We need the rear cover of a round robot base, removable backward while the upper body stays on. Datum: base centre on the floor, y to the rear, z up; mm.

Outline: nearly elliptical, 240 to the side and 244 behind at z 78, leaning in to 225 at z 391. It meets the front cover at y 0; straps there have M4 threads at y 9, z 115 and 300. Forward of y 77 a lidar looks out above z 370. Behind that, a fixed roof has its underside at z 388, and a computer 154 wide, z 322 to 360, must come out rearward once this cover is off.

A battery 150 wide, z 79 to 193, is drawn out through the cover. A hatch closes that way: its inner face is at y 245, its screws at x ±87, z 105 and 271. It carries a 60 mm fan at x -22, z 240, reaching in to y 230. 3,000 a year.

Two removals set the shape. For the computer, the cover itself has to reach the roof: ahead of y 80 it stops at z 360, under the lidar's view, and behind that it rises to z 387.6, leaving a 0.4 mm seam. With the cover off, the space under the roof is open.

For the battery there is an opening 158 mm wide, 4 mm clear on each side of the pack, and open at the foot so that no sill stands in the way. It goes up to z 280 because the fan ends at 270 and reaches inside the wall.

It is moulded in ABS, 3 mm thick, and drawn along y. The wall leans and curves but the hatch is flat, so four bosses about 8 mm thick rise to y 245, with 2.9 mm pilot holes for 3.5 mm tapping screws. These leave the mould with the rest. The 4.5 mm seam holes point sideways and are drilled afterwards.

The part in CadQuery (millimetres):

```python
"""Rear skirt."""

import math
import cadquery as cq

WALL = 3
DRAFT = 0.6
SKIRT_FOOT = (240, 244, 244, 0.72)
SKIRT_HEAD = (225, 225, 225, 0.97)
SKIRT_Z0, SKIRT_Z1 = 78, 360
FOOT_Z1 = 97  # top of the band round the skirt's foot
SPLIT, SPLIT_Y = 0.4, 80  # the seams between the skirt's two halves and its top; behind SPLIT_Y the rear half rises to the waist
FLANK = [(0, 99), (131, 101), (171, 156), (180, 195), (169, 204), (174, 218), (166, 234), (151, 242), (154, 259), (120, 272), (0, 275)]  # the raised panel on each side: y, z
FLANK_PROUD = 0.8
SLOT_Z0, SLOT_Z1 = 370, 391
WEDGE_Y = -135  # tip of the lidar's blind wedge
HATCH_Z = 185
HATCH_Y, HATCH_DEEP = 248, 40  # its flat outer face
HATCH_SCREWS = [(x, HATCH_Z + z) for x in (-87, 87) for z in (-80, 86)]
OPENING_X, OPENING_Z1 = 79, 280  # behind the hatch; the battery passes it
SEAM_SCREW_Y = 9
SEAM_SCREW_Z = (115, 300)


def tan(degrees):
    return math.tan(math.radians(degrees))


SIDE_LEAN = math.atan2(SKIRT_FOOT[0] - SKIRT_HEAD[0], SLOT_Z1 - SKIRT_Z0)
STRAP_FACE = cq.Plane(
    origin=(SKIRT_FOOT[0] - WALL - 0.45, 0, SKIRT_Z0),
    xDir=(0, 1, 0),
    normal=(math.cos(SIDE_LEAN), 0, math.sin(SIDE_LEAN)),
)  # it takes (y, height above the foot)


def hoop(section, z, inset=0):
    """The smooth outline of a section at height z, set in by inset."""
    half, ahead, behind, roundness = section

    def at(turn):
        s, c = math.sin(turn), math.cos(turn)
        r = roundness + (1 - roundness) * (s ** 10 + c ** 10) ** -0.1
        return cq.Vector(-half * r * s, (behind if c > 0 else ahead) * r * c, z)

    turns = [(k + 8) * math.pi / 32 for k in range(64)]
    points = [at(t) + cq.Vector(0, 0, inset).cross((at(t + 0.001) - at(t - 0.001)).normalized()) for t in turns]
    spline = cq.Edge.makeSpline(points, periodic=True, parameters=list(range(65)))
    return cq.Wire.assembleEdges([spline])


def stack(*hoops):
    """A solid with straight flanks through hoops of (section, z, inset)."""
    return cq.Workplane(obj=cq.Solid.makeLoft([hoop(*h) for h in hoops], True))


def cone_section(z):
    share = (z - SKIRT_Z0) / (SLOT_Z1 - SKIRT_Z0)
    return [low + share * (high - low) for low, high in zip(SKIRT_FOOT, SKIRT_HEAD)]


def column(inset):
    """The room inside the skirt's wall, carried on past both its ends."""
    return stack(*[(cone_section(z), z, inset) for z in (SKIRT_Z0 - 40, SLOT_Z1 + 30)])


def banded():
    """The cone with the band round its foot."""
    section = cone_section(FOOT_Z1)
    return stack((SKIRT_FOOT, SKIRT_Z0, -0.5), (section, FOOT_Z1 - 1.5, -1.1), (section, FOOT_Z1, 0), (SKIRT_HEAD, SLOT_Z1, 0))


def slot():
    """The lidar's view, with its bevelled lower lip. The wedge that is left hides posts and cables."""
    wedge = (
        cq.Workplane("XY", origin=(0, 0, SKIRT_Z1 - 9))
        .polyline([(0, WEDGE_Y), (480, WEDGE_Y + 480), (-480, WEDGE_Y + 480)])
        .close()
        .extrude(52, taper=3)
    )
    lip = stack((SKIRT_HEAD, SKIRT_Z1 - 10, -9), (SKIRT_HEAD, SLOT_Z0, 6))
    return (
        cq.Workplane("XY", origin=(0, 0, SKIRT_Z1 - 8))
        .rect(520, 520)
        .extrude(50)
        .cut(wedge)
        .cut(lip)
    )


def skirt_wall():
    flank = cq.Sketch().polygon(FLANK + [(-y, z) for y, z in FLANK[-2::-1]]).vertices().fillet(2)
    panels = cq.Workplane("YZ").placeSketch(flank).extrude(260, both=True).intersect(column(-FLANK_PROUD))
    posts = (
        cq.Workplane("ZX", origin=(0, HATCH_Y - HATCH_DEEP, 0))
        .pushPoints([(z, x) for x, z in HATCH_SCREWS])
        .circle(8.2 / 2)
        .extrude(HATCH_DEEP - WALL, taper=DRAFT)
    )
    pilots = (
        cq.Workplane("XZ", origin=(0, HATCH_Y - WALL, 0))
        .pushPoints(HATCH_SCREWS)
        .circle(2.9 / 2)
        .extrude(HATCH_DEEP, taper=DRAFT)
    )
    seam_holes = (
        cq.Workplane(STRAP_FACE)
        .pushPoints([(SEAM_SCREW_Y, z - SKIRT_Z0) for z in SEAM_SCREW_Z])
        .circle(4.5 / 2)
        .extrude(10, both=True)
    )
    return (
        banded()
        .cut(slot())
        .union(panels)
        .union(posts)
        .cut(column(WALL))
        .cut(pilots)
        .cut(seam_holes)
        .cut(seam_holes.mirror("YZ"))
    )


def rear_half():
    """The room of the rear half, with the part that stands between the shoulder and the roof."""
    low, top = SKIRT_Z1 - 10, SLOT_Z1 - WALL - SPLIT
    return (
        cq.Workplane("YZ")
        .polyline([
            (SPLIT / 2, 0),
            (260, 0),
            (260, top),
            (SPLIT_Y + (top - low) * tan(3), top),
            (SPLIT_Y + (SKIRT_Z1 - low) * tan(3), SKIRT_Z1),
            (SPLIT / 2, SKIRT_Z1),
        ])
        .close()
        .extrude(260, both=True)
    )


opening = (
    cq.Workplane("XZ", origin=(0, 260, (SKIRT_Z0 - 10 + OPENING_Z1) / 2))
    .rect(2 * OPENING_X, OPENING_Z1 - SKIRT_Z0 + 10)
    .extrude(60)
    .edges("|Y")
    .fillet(8)
)

result = skirt_wall().intersect(rear_half()).cut(opening)
```
